A grinder's bed has a coolant pan and, beyond a 13 mm wide land, a 116 mm wide trough for the table's cylinder; this part, 20 a year, covers the trough's near end and returns to the pan the coolant that falls there. A recess with its floor 8 mm under the ways surrounds the trough's mouth: it is 128 mm wide and ends 115 mm from the pan's edge, with corner radii of 10 mm, and the cylinder's cap stands 2 mm below its floor. The table's end comes no farther than 90 mm from the pan's edge, and the cover must still reach under it there; the wiper on that end sweeps 8 mm above the recess floor, and the table's underside passes 11 mm above it.

This is a splash cover without load but always wet, so 1.5 mm stainless sheet, laser-cut and folded once, does the job without a coating.

It is 127 mm wide, which leaves 0.5 mm a side in the recess and rests 5.5 mm on each ledge beside the trough. Its near edge hangs 4 mm over the pan, so that coolant drips off there. The far edge lies 105 mm from the pan, 15 mm under the table even when that is right out. There the sheet is turned up to a height of 10 mm, 1 mm below the table's underside, and keeps coolant from running on into the trough. The upturn also ends where the recess's corner radii begin, so its square corners fit.

Two M5 button screws hold it on the land, the only broad metal under it. Their heads end 4.3 mm above the recess floor, below the wiper's path. Sealant beds the sheet.

The model, in build123d:

```python
"""Trough lid."""

import math
from build123d import *

X, Y, Z = Vector(1, 0, 0), Vector(0, 1, 0), Vector(0, 0, 1)
ADD, CUT = Mode.ADD, Mode.SUBTRACT
PITCH = {3: 0.5, 4: 0.7, 5: 0.8, 6: 1, 8: 1.25, 10: 1.5, 12: 1.75, 16: 2}
CLEARANCE = {3: 3.4, 4: 4.5, 5: 5.5, 6: 6.6, 8: 9, 10: 11, 12: 13.5}
COUNTERBORE = {3: 6.5, 4: 8, 5: 10, 6: 11, 8: 15, 10: 18, 12: 20}
CAP_HEAD = {3: (5.5, 2.5), 4: (7, 3), 5: (8.5, 4), 6: (10, 5), 8: (13, 6), 10: (16, 8), 12: (18, 10)}  # across, key
BUTTON_HEAD = {3: (5.7, 1.65, 2), 4: (7.6, 2.2, 2.5), 5: (9.5, 2.75, 3), 6: (10.5, 3.3, 4)}  # across, high, key
HEXAGON = {6: (10, 4, 5.2), 8: (13, 5.3, 6.8), 10: (16, 6.4, 8.4), 12: (18, 7.5, 10.8)}  # flats, head, nut
CAP = "ISO4762"
BUTTON = "ISO7380"
HEX = "ISO4017"
SHEET = 1.5  # covers and guards


def facing(at, way, across=None):
    """A place whose z points along way, and whose x points along across."""
    way = Vector(way)
    return Plane(at, x_dir=across or (Y * way.X if abs(way.X) > 0.99 else X), z_dir=way).location


def grid(xs, ys, zs):
    """Every point with one of these x, y and z."""
    xs, ys, zs = [v if isinstance(v, (tuple, list, range)) else [v] for v in (xs, ys, zs)]
    return [(x, y, z) for x in xs for y in ys for z in zs]


def both(half, middle=0):
    return (middle - half, middle + half)


def polar(radius, angle, centre=(0, 0)):
    return (centre[0] + radius * math.cos(math.radians(angle)), centre[1] + radius * math.sin(math.radians(angle)))


class Screws:
    """Like screws of one joint: places under their heads, the way the heads look, and the grip down to the tapped face."""

    def __init__(self, kind, d, length, way, grip, places):
        self.kind, self.d, self.length, self.way, self.grip, self.places = kind, d, length, way, grip, places
        self.standard = f"{kind} M{d}x{length}"

    def seats(self, frame=Location(), down=0):
        return [frame * facing(at, self.way) * Pos(0, 0, -down) for at in self.places]

    def clear(self, frame=Location(), sunk=0):
        """Drills the clearance holes, with counterbores if the heads are sunk."""
        r, wide = CLEARANCE[self.d] / 2, COUNTERBORE[self.d] / 2
        top = [(0, r), (0, wide), (sunk, wide), (sunk, 0)] if sunk else [(0, r), (0, 0)]
        sink([(-self.grip, 0), (-self.grip, r), *top], self.seats(frame))

    def tap(self, frame=Location(), through=0):
        add(self.tapped(frame, through), mode=CUT)

    def tapped(self, frame, through=0):
        """The tapped holes, through a wall, or blind: two pitches past the tip, and drilled two more."""
        r, pitch = self.d / 2, PITCH[self.d]
        deep = through or math.ceil(self.length - self.grip + 2 * pitch)
        core = [(-deep, 0)] if through else [(-deep, r - pitch / 2), (-deep - 2 * pitch, r - pitch / 2), (-deep - 2 * pitch, 0)]
        return holes([(0, 0), (0, r), (-deep, r), *core], self.seats(frame, self.grip))

    def piece(self):
        return make_screw(self.kind, self.d, self.length)

    def copies(self, *frames):
        return copies(self.piece(), [seat for frame in frames for seat in self.seats(frame)])


TROUGH_LID_SIZE = (105, 127, 10)
TROUGH_LID_SCREWS = Screws(BUTTON, 5, 10, Z, SHEET, grid(7, both(50), SHEET))


def copies(piece, places, frame=Location()):
    return [frame * place * piece for place in places]


def outline(points):
    """A sketch through the corners (u, v) or (u, v, radius)."""
    area = sum(a[0] * b[1] - b[0] * a[1] for a, b in zip(points, [*points[1:], points[0]]))
    with BuildSketch() as sketch:
        Polygon(*[p[:2] for p in (points if area > 0 else points[::-1])], align=None)
        for u, v, *radius in points:
            if radius and radius[0]:
                fillet(sketch.vertices().sort_by_distance((u, v, 0))[0], radius[0])
    return sketch.sketch


def prism(shape, axis, span, mode=ADD):
    """Extrudes corners or a sketch over a span of an axis; (u, v) are (y, z) on X, (x, z) on Y and (x, y) on Z."""
    plane = Plane.YZ if axis is X else Plane.XZ if axis is Y else Plane.XY
    sketch = outline(shape) if isinstance(shape, list) else shape
    extrude(Pos(axis * min(span)) * plane.location * sketch, amount=abs(span[1] - span[0]), dir=axis, mode=mode)


def turn(profile, axis=Z, mode=ADD, at=(0, 0, 0)):
    """Revolves the corners (place along the axis, radius[, fillet]) about the axis through at."""
    plane = Plane(at, x_dir=axis, z_dir=Y if axis is Z else Z)
    revolve(plane.location * outline(profile), Axis(at, axis), mode=mode)


def holes(profile, places):
    with BuildPart() as hole:
        turn(profile)
    return copies(hole.part, places)


def sink(profile, places):
    """Cuts a stepped hole at each place."""
    add(holes(profile, places), mode=CUT)


def hexagon(flats, axis, span, mode=ADD, centre=(0, 0)):
    prism([polar(flats / math.sqrt(3), 60 * k, centre) for k in range(6)], axis, span, mode)


def fold(points, axis, span, t=SHEET):
    """Sheet bent with an inside radius of t: the points follow one face, and the metal lies to their left."""
    ways = [(Vector(*b) - Vector(*a)).normalized() for a, b in zip(points, points[1:])]
    near, far = [], []
    for point, a, b in zip(points, [ways[0], *ways], [*ways, ways[-1]]):
        bend, other = a.cross(b).Z, Vector(*point) + Z.cross(a + b) * (t / (1 + a.dot(b)))
        radii = (0, 0) if abs(bend) < 1e-6 else (2 * t, t) if bend > 0 else (t, 2 * t)
        near.append((*point, radii[0]))
        far.append((other.X, other.Y, radii[1]))
    prism(near + far[::-1], axis, span)


def make_screw(kind, d, length):
    with BuildPart() as screw:
        shank = [(-length, 0), (-length, 0.4 * d), (0.1 * d - length, d / 2), (0, d / 2)]
        if kind == CAP:
            across, key = CAP_HEAD[d]
            turn([*shank, (0, across / 2), (0.9 * d, across / 2), (d, 0.45 * across), (d, 0)])
            hexagon(key, Z, (0.45 * d, d), CUT)
        elif kind == BUTTON:
            across, high, key = BUTTON_HEAD[d]
            turn([*shank, (0, across / 2), (0.15 * high, across / 2), (0.65 * high, 0.39 * across), (high, 0.25 * across), (high, 0)])
            hexagon(key, Z, (0.4 * high, high), CUT)
        else:
            turn([*shank, (0, 0)])
            if kind == HEX:
                hexagon(HEXAGON[d][0], Z, (0, HEXAGON[d][1]))
            else:
                hexagon(d / 2, Z, (-0.4 * d, 0), CUT)
    return screw.part


long, wide, high = TROUGH_LID_SIZE
with BuildPart() as lid:  # bedded in sealant; its upturned end keeps the coolant from the trough
    fold([(-4, 0), (long, 0), (long, high)], Y, both(wide / 2))
    TROUGH_LID_SCREWS.clear()

result = lid.part
```
